Some builders of a camera multirotor like to carry the speed controller out at the motor, and this part gives them a place for it under the end of each rotor arm. It fits the flat underside of the motor mount, 42 mm long and 31 mm wide (37 mm at the screws), which has four M2.5 threads on a 30 × 30 mm square about its centre, and it must offer room for a controller of 50 × 25 × 11 mm and 28 g, with the free length on the hub side. Landing shock is four times weight, about 1.1 N; the rotor wash blows over it, and 480 are made a year.

With only 1.1 N to carry, mass matters more than strength, since eight of these fly at the ends of the arms. A sheet of woven carbon and epoxy (entered as phenolic laminate, the nearest grade), 1 mm thick, is enough, and routing it needs no tool of its own.

The plate is 73 mm long and 37 mm wide, so the 50 × 25 mm controller lies wholly on it. It reaches 44 mm from the centre of the screw square toward the hub and 29 mm toward the motor, and both ends taper. Four 2.7 mm holes take the M2.5 screws.

A 12 × 16 mm window lies beyond the mount's end, where a cable tie can pass through it and round the plate's edge. Such a tie holds leads only: the controller is wider than the window, so the tie cannot go round it. The controller is held by a hook-and-loop strap, at most 22 mm wide, drawn round controller, plate and mount between the screws. The 22 × 16 mm window in the middle is covered by the mount and only saves mass.

CAD program (CadQuery, mm):

```python
"""Belly plate. The thin shelf under a mount, for builders who put the speed controller there.

X = 0 is the motor's axis and +X points away from the hub; the centre of the screw square is at X = -45.
"""

import cadquery as cq

M25_CLEAR = 2.7
SADDLE_X = (-66, -24)
SADDLE_MID = sum(SADDLE_X) / 2
SADDLE_SCREWS = [(SADDLE_MID + x, y) for x in (-15, 15) for y in (-15, 15)]
BELLY_X, BELLY_W, BELLY_T = (-89, -16), 37, 1


def window(centre, width, height, radius=3):
    return (
        cq.Workplane("XY")
        .center(*centre)
        .rect(width, height)
        .extrude(BELLY_T)
        .edges("|Z")
        .fillet(radius)
    )


half = [(BELLY_X[1], 10), (SADDLE_X[1], BELLY_W / 2), (SADDLE_X[0], BELLY_W / 2), (BELLY_X[0], 13)]
result = (
    cq.Workplane("XY")
    .polyline(half + [(x, -y) for x, y in reversed(half)])
    .close()
    .extrude(BELLY_T)
    .edges("|Z")
    .fillet(4)
    .pushPoints(SADDLE_SCREWS)
    .circle(M25_CLEAR / 2)
    .cutBlind(BELLY_T)
    .cut(window((SADDLE_MID, 0), 22, 16))
    .cut(window((BELLY_X[0] + 12, 0), 12, 16))
)
```
